The lower of two coaxial knobs under a microscope's stage moves the slide sideways. Design it to these interfaces, measured downward from the lower end of the fixed post that carries both:

- Axle: 4 mm, steel, knurled at its end, which is at 17 mm.
- Spring: a coil spring, 6.5 mm outside and 4.9 inside, stands round the axle from 0.8 to 8.8 mm, below a washer 9 mm across and 0.8 mm thick. It pushes down on this knob with 15 N for as long as the product lives, and so gives the drag.
- Upper knob: 25 mm across, lower rim at 10.5 mm, open below with a 20 mm mouth. The two must turn independently and be told apart by touch.
- Free space below: to 40 mm.
- Torque: 20 N mm; one turn moves the slide 25 mm.
- No screw that could work loose.

Used indoors by bare fingers. 20,000 a year.

The spring ends inside the upper knob, so this knob needs a slim hub that reaches up to it. The hub is 9 mm across with its end face at 8.8 mm, wide enough for the whole spring.

The grip begins at 12 mm, 1.5 mm below the upper knob's rim. It is 22 mm across and 15 mm high, narrower than the 25 mm above, so the fingers know which one they hold. At 20 N mm the rim needs 20/11 = 1.8 N, and 18 shallow flutes give the hold.

The hub is 8.2 mm long and reamed to 3.94 mm after moulding. Pressed on the axle, it is held by the knurl against both the torque and the spring's steady 15 N.

ABS is moulded with the underside open: skirt, top and hub are each 2 to 3 mm thick, so nothing sinks. Everything draws along the axis.

CAD program (CadQuery, mm):

```python
"""X knob. z points up; the post's lower end, from which the brief measures downward, is at z = 93."""

from math import radians, tan
import cadquery as cq

STAGE_POST_START = 93
AXLE_Z = (76, 144)
X_WASHER, X_SPRING = (4.3, 9, 0.8), (6.5, 0.8, 8)  # a soft spring, so that the drag hardly depends on how far the knob is pressed on
X_HUB = STAGE_POST_START - X_WASHER[2] - X_SPRING[2]
X_BORE = (3.94, 10)  # diameter and depth, reamed


def flutes(d, count, width, start, end, draft=1):
    """Grip flutes round a knob; they widen from start."""
    height = end - start
    flute = cq.Solid.makeCone(width / 2, width / 2 + height * tan(radians(draft)), height)
    return (
        cq.Workplane("XY", origin=(0, 0, start))
        .polarArray(d / 2 + width / 5, 180 / count, 360, count)
        .eachpoint(lambda loc: flute.moved(loc), useLocalCoordinates=True)
    )


def x_knob_moulding():
    points = [(11, 66), (10.8, 81), (4.7, 81), (4.5, X_HUB), (1.6, X_HUB), (1.8, AXLE_Z[0]), (4.2, AXLE_Z[0]), (4.3, 79), (8.5, 79), (8.7, 66)]
    return (
        cq.Workplane("XZ")
        .polyline(points)
        .close()
        .revolve(360, (0, 0, 0), (0, 1, 0))
        .edges("%CIRCLE")
        .filter(lambda e: abs(e.radius() - 10.8) < 0.01)
        .fillet(0.8)
        .cut(flutes(22, 18, 1.6, 66, 81, 0.7))
    )


blank = x_knob_moulding()
bore = cq.Workplane("XY", origin=(0, 0, X_HUB)).circle(X_BORE[0] / 2).extrude(-X_BORE[1])

result = blank.cut(bore)
```
